We need the right-hand chassis half of a ball-shaped, tracked robot module, 50 a year. Datum: ball centre, x to the nose, z up, y outboard.

- Sprocket shaft at x −55.5, z −19, in two 5 × 11 × 5 flanged bearings, flange faces at y 4 and 26.3. Track pull 100 N at y 35.
- Gearmotor 16 mm across, 20 mm from that shaft, 40 degrees below forward; face at y 42.4, four M1.6 screws. Tooth force about 92 N.
- Idler axles at x ±32, z −51. The nose one, 6 mm thick, slides 2 mm for tension.
- Track links from y 29 to 41. Their 1.5 mm hinge pins, ending at y 27, must be guided on a 58 mm arc about the point 110 mm below the datum.
- An outboard guide plate, inner face at y 43.7, needs its middle held through the track's loop.
- Cross members at y 23, deck at z 5.5, a 42 × 30 × 7 mm cell.
- The module's shell, a ball of 60 mm radius, is held by three 1.6 × 8 mm screws through a pad whose inner face lies at y 44. The module below has the same ball, centred 110 mm below the datum, which this part must clear.

Dry indoor use.

So many seats at different depths would mean several milled pieces and their joints. Sintered PA12 makes them one piece without tooling, and only the bearing and tail-axle seats are reamed, the bearings' two in line.

The base is a 3.3 mm wall from y 23 to 26.3. A tube runs inward from it to carry the shaft's inner bearing, and a housing runs outward round the gearmotor to its face. A 3 mm web, 16 mm wide, joins the two, because the tooth force acts between them.

The pin groove is 2 mm wide for 1.5 mm pins and flares at both ends so that pins enter freely. A hollow beam with 1.6 mm walls passes through the track's loop to y 43.7 and ends in a lug, where a screw holds the guide plate's middle. The nose axle gets a slot instead of a bore. The cell lies in a shallow rim that rises to a guard on the side where the track returns.

The part in build123d (millimetres):

```python
"""Right frame. The origin is the ball's centre, but outboard is -y here: the left frame is built at +y and then mirrored."""

import functools
import math
from build123d import *

spacing = 110  # between the centres of two docked shells
shell_r = 60
shell_screw, shell_screw_hole = (1.6, 8, 3), (1.8, 3.1)  # flush, so that a neighbour drives over them: d, length, head; hole, countersink
flank_screw_r, flank_screw_angles = 38, (15, 22, 29)  # from the y axis; from straight down toward the rear
pad_y, pad_radii, pad_half_angle = 44, (32, 38.8), 12
link_pitch = 10
link_width = 12
track_y = 35
guide_r = 58  # pin line on the hollow arc, about the neighbour's axis
knuckle_r = 2.5
link_gap = 0.3
tooth_depth = 2
tooth_width = 4
idler_x = 32
idler_z = -51
idler_bore = 4
idler_pin_r = math.hypot(idler_x, spacing + idler_z) - guide_r
sprocket_at, sprocket_teeth = (-55.5, -19), 7
sprocket_r = link_pitch / 2 / math.sin(math.pi / sprocket_teeth)
take_up = (-0.5, 1.5)  # the nose axle slides so far along x, which takes up 3.6 mm of track
groove_half, rail_angle, groove_mouth = 1, 24, (3, 1.1)  # the pins' guide groove and its flared ends
side_lead, side_lead_length = 0.8, 3  # lead-in of each face that guides the track sideways
frame_y0, frame_y1 = 23, 26.3
gear_module = 1.25
gear_teeth = 20
pinion_teeth = 12
pinion_angle = -40
gear_centres = gear_module * (gear_teeth + pinion_teeth) / 2
motor_at = (sprocket_at[0] + gear_centres * math.cos(math.radians(pinion_angle)), sprocket_at[1] + gear_centres * math.sin(math.radians(pinion_angle)))
motor_y, motor_seat_y, motor_housing_r = 42.4, 44.1, 9.4  # gearbox face, and the outside of the wall that it is screwed to
planetary_size, planetary_collar, planetary_holes = (16, 22.5), (7, 1.5), 12.5  # the track motor's gearbox: diameter, length; four M1.6
bond = 0.2
bearing_size = (5, 11, 5)
bearing_flange = (12.5, 1)
bearing_ys = (4, frame_y1)
press = 0.05
m2_clear = 2.2
track_y0, track_y1 = track_y - link_width / 2, track_y + link_width / 2
rail_y0, rail_y1 = track_y0 - link_gap, track_y1 + link_gap
plate_y0, plate_y1 = 43.7, 47
plate_top = -46
plate_bottom = -65
plate_arch_r = 53.2
beam_r, beam_half, beam_wall = 62.9, 25.5, 1.6  # the frame's hollow beam through the loop of the track, behind the plate's windows
tie_y, tie_lug = 45.2, (10, 3)  # screw from the beam's lug down into the plate's middle; the lug's width and height
nose_axle_d = 6
nose_r, tension_seat, tension_screw_y = 7, 6.6, 25  # the frame's nose, which bears the head of the screw that draws the nose axle forward
peg_at, peg_size = (33, -57.8), (2.5, 2)  # locates the nose bridge in each frame
bridge_screw_at, bridge_screw_y = (33, -43.5), 24.8
clear_r = shell_r + 0.7  # the chassis keeps this far from the neighbour's centre
deck_z = 5.5
deck_screws = [(x, y) for x in (-15, 15) for y in (-19.5, 19.5)]
cell_at = (9.5, -0.5)
cell_tilt = -22
cell_pocket, cell_wall, cell_rim, cell_guard = (44, 31), 1.5, 3, 8.5  # the rim rises to a guard on the side of the track
LOW = (Align.CENTER, Align.CENTER, Align.MIN)
HIGH = (Align.CENTER, Align.CENTER, Align.MAX)


def polar(r, angle, centre=(0, 0)):
    return (centre[0] + r * math.cos(math.radians(angle)), centre[1] + r * math.sin(math.radians(angle)))


def side(y):
    """The side view as a sketch plane (x, z) at y."""
    return Plane.XZ.offset(-y)


def on_y(at, y, way=1, turn=0):
    """A place in the side view at y, with its z axis along way * y and its x axis turned from +x toward +z."""
    c, s = polar(1, turn)
    return Location(Plane((at[0], y, at[1]), x_dir=(c, 0, s), z_dir=(0, way, 0)))


def radial(point, r, centre=(0, 0, 0)):
    """A place on a ball of radius r toward the point, with its z axis outward."""
    way = Vector(point).normalized()
    return Location(Plane(Vector(centre) + way * r, z_dir=way))


OUT = (0, 1, 0)
neighbour = (0, -spacing)
idlers = [(idler_x, idler_z), (-idler_x, idler_z)]


def tangent(a, ra, b, rb):
    """Direction of the outward normal of the chain's straight run from wheel a to wheel b."""
    return math.degrees(math.atan2(b[1] - a[1], b[0] - a[0]) - math.acos((ra - rb) / math.dist(a, b))) % 360


return_normal = tangent(idlers[0], idler_pin_r, sprocket_at, sprocket_r)
flank_screw_points = [(x, s * math.sqrt(shell_r**2 - flank_screw_r**2), z) for s in (1, -1) for x, z in (polar(flank_screw_r, -90 - a) for a in flank_screw_angles)]
left_flank_points = flank_screw_points[:len(flank_screw_angles)]
pad_angle = -90 - sum(flank_screw_angles) / len(flank_screw_angles)


def lead_in(place, d, edge=0.3):
    """Chamfers the mouth of a bore that runs along the place's z axis, in the piece that is being built."""
    add(place * Solid.make_cone(d / 2 + edge, d / 2 - 0.7, edge + 0.7), mode=Mode.SUBTRACT)


def take_up_slot(d, s=1):
    """The room that a round of diameter d sweeps as it slides with the nose axle, in the side view; s = -1 mirrors it to the tail."""
    with BuildSketch(mode=Mode.PRIVATE) as slot:
        with Locations((s * (idler_x + sum(take_up) / 2), idler_z)):
            SlotCenterToCenter(take_up[1] - take_up[0], d)
    return slot.sketch


def groove_rail(back, face):
    """One wall of the pins' groove in the side view, between two radii about the neighbour's axis, flared at both ends."""
    flare_angle, flare = groove_mouth
    with BuildSketch(mode=Mode.PRIVATE) as rail:
        with BuildLine():
            for r, half in ((back, rail_angle), (face, rail_angle - flare_angle)):
                CenterArc(neighbour, r, 90 - half, 2 * half)
            for s in (1, -1):
                end = 90 + s * rail_angle
                Polyline(polar(back, end, neighbour), polar(face + math.copysign(flare, back - face), end, neighbour), polar(face, end - s * flare_angle, neighbour))
        make_face()
    return rail.sketch


rail_ends = [(polar(guide_r, 90 - s * rail_angle, neighbour), 90 - s * (90 + rail_angle)) for s in (1, -1)]


def side_lead_ins(ends, y, way):
    """Ramps the ends of a face at y that looks along way * y, in the piece that is being built. An end is a place in the side view and the way out."""
    with BuildSketch(Plane.XZ, mode=Mode.PRIVATE) as wedge:
        Polygon((-side_lead_length, 0), (side_lead_length, -2 * side_lead), (side_lead_length, 0), align=None)
    for at, turn in ends:
        extrude(on_y(at, y, way, turn) * wedge.sketch, amount=5.5, both=True, mode=Mode.SUBTRACT)


motor_turn = pinion_angle + 90  # the can's long side lies across the line of centres
motor_screws = [polar(planetary_holes / 2, motor_turn + angle, motor_at) for angle in (45, 135, 225, 315)]
bridge_screws = [(s * bridge_screw_at[0], bridge_screw_at[1]) for s in (1, -1)]
tie_at = (0, tie_y, plate_top + tie_lug[1])


def under_run(s, depth):
    """A point s along the return run from the sprocket, and depth under the rail that the links' backs slide on."""
    return polar(sprocket_r - knuckle_r - 0.4 - depth, return_normal, polar(s, return_normal - 90, sprocket_at))


def beam_section(inset):
    """The beam's outline in the side view, clear of the links' teeth above and below."""
    top, end = tooth_depth + 0.4 + inset, beam_half - inset
    with BuildSketch(mode=Mode.PRIVATE) as section:
        Polygon(under_run(20, top), (-beam_half - 10, plate_bottom), (beam_half + 10, plate_bottom), under_run(100, top), align=None)
        Rectangle(2 * end, 2 * spacing, mode=Mode.INTERSECT)
        with Locations(neighbour):
            Circle(beam_r + inset, mode=Mode.SUBTRACT)
    return section.sketch


@functools.cache
def make_left_frame():
    """Carries one track, its drive and one cell."""
    cell_place, cell_rim_size = Pos(cell_at) * Rot(Z=cell_tilt), [v + 2 * cell_wall for v in cell_pocket]
    with BuildPart() as frame:
        with BuildSketch(side(frame_y0)):
            for at, r in ((sprocket_at, 8), (idlers[0], nose_r), (idlers[1], 6), (peg_at, peg_size[0] / 2 + 1.5)):
                with Locations(at):
                    Circle(r)
            Polygon(polar(8, 70, sprocket_at), polar(8, 220, sprocket_at), polar(6, 220, idlers[1]), (-27, -62), (27, -62), polar(6, 10, idlers[0]), (33, -36), (22, deck_z), (-20, deck_z), (-26, -16), align=None)
            with Locations(cell_place):
                RectangleRounded(*cell_rim_size, 2)
            with Locations((0, -9)):
                RectangleRounded(20, 34, 5, mode=Mode.SUBTRACT)
            with Locations(neighbour):
                Circle(plate_arch_r + 1.5, mode=Mode.SUBTRACT)
        extrude(amount=frame_y1 - frame_y0, dir=OUT)
        for radii in ((plate_arch_r + 1.5, guide_r - groove_half), (beam_r + 0.5, guide_r + groove_half)):
            extrude(side(frame_y1) * groove_rail(*radii), amount=rail_y0 - frame_y1, dir=OUT)
        side_lead_ins(rail_ends, rail_y0, 1)
        with Locations(on_y(sprocket_at, frame_y0, 1, pinion_angle)):  # this web carries the tooth force from the bearings to the motor
            Box(gear_centres, 16, 3, align=(Align.MIN, Align.CENTER, Align.MAX))
        with BuildSketch(side(frame_y1)):  # rim round the cell, open at its leads
            with Locations(cell_place):
                RectangleRounded(*cell_rim_size, 2)
                Rectangle(*cell_pocket, mode=Mode.SUBTRACT)
                Rectangle(cell_pocket[0], cell_pocket[1] - 6, align=(Align.MIN, Align.CENTER), mode=Mode.SUBTRACT)
        extrude(amount=cell_rim, dir=OUT)
        with BuildSketch(side(frame_y1)):  # guard between the cell and the return run
            with Locations(cell_place):
                RectangleRounded(*cell_rim_size, 2)
                Rectangle(*cell_pocket, mode=Mode.SUBTRACT)
            with Locations(cell_place * Pos(0, 3)):
                Rectangle(2 * cell_pocket[0], cell_pocket[1], mode=Mode.SUBTRACT)
        extrude(amount=cell_guard, dir=OUT)
        with BuildSketch(side(frame_y1)):  # slide rail under the return run, inboard of the links' teeth
            Polygon(under_run(14, 1), under_run(19, 0), under_run(80, 0), under_run(84, 1), under_run(84, 3), under_run(14, 3), align=None)
        extrude(amount=track_y - tooth_width / 2 - link_gap - frame_y1, dir=OUT)
        with Locations(on_y(motor_at, frame_y1)):  # the motor's housing
            Cylinder(motor_housing_r, motor_seat_y - frame_y1, align=LOW)
        extrude(side(frame_y1) * beam_section(0), amount=plate_y0 - frame_y1, dir=OUT)  # it ties the side plate's middle to the frame and the shell
        with BuildSketch(side(frame_y0)):
            add(beam_section(beam_wall))
            Rectangle(3, 2 * spacing, mode=Mode.SUBTRACT)
        extrude(amount=plate_y0 - beam_wall - frame_y0, dir=OUT, mode=Mode.SUBTRACT)
        with Locations((0, rail_y1 - link_gap, plate_top)):
            Box(tie_lug[0] - 1, plate_y1 - rail_y1, 3, align=(Align.CENTER, Align.MIN, Align.MAX), mode=Mode.SUBTRACT)
        with Locations((0, plate_y1 + 0.5, plate_top)):
            Box(tie_lug[0], 8, tie_lug[1], align=(Align.CENTER, Align.MAX, Align.MIN))
        with Locations(tie_at):
            CounterSinkHole(shell_screw_hole[0] / 2, shell_screw_hole[1] / 2, tie_lug[1], 90)
        with BuildSketch(side(pad_y)):  # ear for the flank screws
            Polygon(under_run(37, tooth_depth + 1), under_run(56, tooth_depth + 1), polar(pad_radii[1], pad_angle + pad_half_angle), polar(pad_radii[1], pad_angle - pad_half_angle), align=None)
        extrude(amount=-6, dir=OUT)
        with Locations(on_y(idlers[0], rail_y0 - side_lead)):  # the nose's boss stands beside the links
            Cylinder(nose_r, rail_y0 - side_lead - frame_y1, align=HIGH)
            Cone(nose_r, nose_r - side_lead, side_lead, align=LOW)
        with Locations(on_y(idlers[1], frame_y1)):
            Cylinder(4, rail_y0 - frame_y1, align=LOW)
        with Locations(on_y(sprocket_at, bearing_ys[0])):
            Cylinder(8, frame_y0 - bearing_ys[0], align=LOW)
            Cylinder((bearing_size[1] - press) / 2, frame_y1 - bearing_ys[0], align=LOW, mode=Mode.SUBTRACT)
        for y, way in zip(bearing_ys, (1, -1)):
            with Locations(on_y(sprocket_at, y, way)):
                Cylinder(bearing_flange[0] / 2 + 0.25, bearing_flange[1], align=LOW, mode=Mode.SUBTRACT)
            lead_in(on_y(sprocket_at, y + way * bearing_flange[1], way), bearing_size[1] - press)
        with Locations(on_y(motor_at, motor_y, -1)):
            Cylinder(planetary_size[0] / 2 + 0.15, motor_y, align=LOW, mode=Mode.SUBTRACT)
            Cylinder(planetary_collar[0] / 2 + 0.1, 10, mode=Mode.SUBTRACT)
        with Locations(*[on_y(at, motor_seat_y) for at in motor_screws]):
            CounterSinkHole(shell_screw_hole[0] / 2, shell_screw_hole[1] / 2, 3, 90)
        with Locations(on_y(idlers[1], frame_y0)):
            Cylinder(idler_bore / 2, rail_y0 - frame_y0, align=LOW, mode=Mode.SUBTRACT)
        lead_in(on_y(idlers[1], frame_y0), idler_bore, 0.2)
        extrude(side(frame_y0) * take_up_slot(nose_axle_d + bond), amount=rail_y0 - frame_y0, dir=OUT, mode=Mode.SUBTRACT)
        with Locations(Pos(idler_x, tension_screw_y, idler_z) * Rot(Y=90)):
            Cylinder(m2_clear / 2, nose_r, align=LOW, mode=Mode.SUBTRACT)
            with Locations((0, 0, tension_seat)):
                Box(nose_r, 2 * nose_r, nose_r, align=LOW, mode=Mode.SUBTRACT)
        with Locations(on_y(peg_at, frame_y0)):
            Cylinder((peg_size[0] + bond) / 2, peg_size[1] + 0.3, align=LOW, mode=Mode.SUBTRACT)
        with Locations(*[on_y(at, rail_y0) for at in bridge_screws]):
            CounterBoreHole(1.2, 2.3, rail_y0 - bridge_screw_y, rail_y0 - frame_y0)
        with Locations(*[(x, y + 0.25, deck_z) for x, y in deck_screws if y > 0]):  # ledges for the deck
            Box(6.5, 6.5, 8, align=HIGH)
        with Locations(*[(x, y, deck_z) for x, y in deck_screws if y > 0]):
            Cylinder(0.85, 8, align=HIGH, mode=Mode.SUBTRACT)
        with Locations(*[radial(p, shell_r) for p in left_flank_points]):
            Cylinder(0.6, shell_screw[1] + 1, align=HIGH, mode=Mode.SUBTRACT)
        with Locations((0, 0, -spacing)):
            Sphere(clear_r, rotation=(0, 0, -90), mode=Mode.SUBTRACT)
    return frame.part


left = make_left_frame()
with BuildPart() as frame:
    mirror(left, Plane.XZ)

result = frame.part
```
